- Closes the back and the open underside of the connector box on a robot's base, and carries its connectors.
- Datum: y from the robot's middle plane, z above the floor, in mm.
- Box: 180 wide outside, 176 inside, from z 26 to 165. It runs 82 forward from its rear rim to the base casting. The rim has M4 threads at y ±79, z 58 and 116.
- Two panel sockets at y -40, z 66 and 124: shell 38, four M3 threads on a 40 square.
- A circuit board centred on y 28, z 134, on spacers at 56 × 32.
- A battery holder centred on y 28, z 70: body 50 × 58, ears 69 × 9 overall. It comes out backwards on its own hatch, which has M4 screws at 70 × 48.
- Workshop dust; plugs are pulled by hand. 800 a year.

Back and floor can be one piece, because the box is open on both sides. I laser-cut it from 2 mm DC01 and bend it once, with an inside radius of 2, then powder coat it.

The back is 180 wide and covers the rim. The floor is 175 wide, so it slides between the box sides with 0.5 to spare on each. It is 83.5 long and stops 0.5 short of the casting.

The sockets get 38.5 holes with four 3.4 holes round each. The battery opening is a 54 × 62 window crossed by a 73 × 13 slot, which leaves 2 all round the holder and its ears, so the cells come out with the plate still shut.

Holes of 4.2 take pressed spacers for the board, and holes of 5.4 take pressed M4 nuts for the hatch, since 2 mm of sheet is too thin for a good M4 thread. Four 4.5 holes fix the plate to the rim.

The model, in build123d:

```python
"""Connector plate. Back and floor of the connector box."""

import math
from build123d import *

CUT = Mode.SUBTRACT
WAYS = {"+X": (1, 0, 0), "-X": (-1, 0, 0), "+Y": (0, 1, 0), "-Y": (0, -1, 0), "+Z": (0, 0, 1), "-Z": (0, 0, -1)}


def grid(us, vs):
    return [(u, v) for u in us for v in vs]


def both(v):
    return -v, v


MIDDLE = [(0, 0)]
CLEAR = {3: 3.4, 4: 4.5, 5: 5.5, 6: 6.6, 8: 9, 10: 11, 12: 13.5, 14: 14.5}
SHEET, BEND = 2, 2
NECK_BACK = -178
BOX_BACK = -260
BOX_HALF = 90
BOX_FLOOR = 26
BOX_TOP = 165
PLATE_SCREWS = grid(both(79), (58, 116))
SOCKETS = [(-40, 66), (-40, 124)]
SOCKET_D = 38
SOCKET_PITCH = 40
SOCKET_SCREWS = [(y + u, z + v) for y, z in SOCKETS for u, v in grid(both(SOCKET_PITCH / 2), both(SOCKET_PITCH / 2))]
BOARD_AT = (28, 134)
BOARD_HOLES = grid(both(28), both(16))
HOLDER = (50, 58, 14)
HOLDER_AT = (28, 70)
HOLDER_HOLES = grid(both(30), [0])
STANDOFF_D = 4.2
CLINCH_D = 5.4
BOARD_STANDOFFS, HOLDER_STANDOFFS, HATCH_SCREWS = [[(y + u, z + v) for u, v in holes] for (y, z), holes in ((BOARD_AT, BOARD_HOLES), (HOLDER_AT, HOLDER_HOLES), (HOLDER_AT, grid(both(35), both(24))))]


def point(way, level, spot):
    """The point at `level` along the axis of `way`, with `spot` as its two other coordinates."""
    p = list(spot)
    p.insert("XYZ".index(way[-1]), level)
    return Vector(*p)


def on(way, level, spot=(0, 0)):
    """A place on a face: z along `way`."""
    return Plane(point(way, level, spot), x_dir=(0, 1, 0) if way[-1] == "X" else (1, 0, 0), z_dir=WAYS[way]).location


def across(axis, level):
    """The sketch plane square to an axis, with the two other coordinates as its own."""
    return {"X": Plane.YZ.offset(level), "Y": Plane.XZ.offset(-level), "Z": Plane.XY.offset(level)}[axis]


def outline(corners):
    """A sketch through corners (u, v) or (u, v, radius)."""
    with BuildSketch() as sketch:
        with BuildLine():
            Polyline(*[c[:2] for c in corners], close=True)
        make_face()
        for u, v, radius in (c for c in corners if len(c) == 3):
            fillet(sketch.vertices().sort_by_distance((u, v, 0))[0], radius)
    return sketch.sketch


def oblong(u0, u1, v0, v1, radius=0):
    return outline([(*c, radius) if radius else c for c in ((u0, v0), (u1, v0), (u1, v1), (u0, v1))])


def panel(centre, size, radius):
    return oblong(*[middle + half for middle, side in zip(centre, size) for half in both(side / 2)], radius)


def prism(sketch, axis, start, end, mode=Mode.ADD, taper=0, edge=0):
    """Extrudes a sketch along an axis, with draft, and with a radius round its far end."""
    way = point(axis, math.copysign(1, end - start), (0, 0))
    with BuildPart(mode=Mode.PRIVATE) as feature:
        extrude(across(axis, start) * sketch, abs(end - start), dir=way)
        if taper:
            draft([f for f in feature.faces() if abs(f.normal_at().dot(way)) < 0.5], Plane(point(axis, start, (0, 0)), z_dir=way), taper)
        if edge:
            fillet(feature.faces().sort_by(Axis((0, 0, 0), way))[-1].edges(), edge)
    add(feature.part, mode=mode)


def rod(d, start, end, spots=MIDDLE, axis="Z", mode=Mode.ADD):
    with Locations(*[on("+" + axis, (start + end) / 2, spot) for spot in spots]):
        Cylinder(d / 2, abs(end - start), mode=mode)


def angle_section(corner, u, v, thick=SHEET, bend=BEND):
    """A bent sheet: its outer corner, and the lengths of its legs along both axes."""
    (a, b), s, t = corner, math.copysign(thick, u), math.copysign(thick, v)
    return outline([(a + u, b), (a, b, bend + thick), (a, b + v), (a + s, b + v), (a + s, b + t, bend), (a + u, b + t)])


out = BOX_BACK - SHEET
with BuildPart() as plate:
    prism(oblong(-BOX_HALF, BOX_HALF, BOX_FLOOR + 5, BOX_TOP, 3), "X", out, BOX_BACK)
    prism(angle_section((out, BOX_FLOOR), NECK_BACK - out - 0.5, 10), "Y", *both(BOX_HALF - SHEET - 0.5))
    for d, spots in ((CLEAR[4], PLATE_SCREWS), (SOCKET_D + 0.5, SOCKETS), (CLEAR[3], SOCKET_SCREWS), (STANDOFF_D, BOARD_STANDOFFS), (CLINCH_D, HATCH_SCREWS)):
        rod(d, out, BOX_BACK, spots, "X", CUT)
    for size in ((HOLDER[0] + 4, HOLDER[1] + 4), (2 * HOLDER_HOLES[1][0] + 13, 13)):
        prism(panel(HOLDER_AT, size, 3), "X", out, BOX_BACK, CUT)

result = plate.part
```
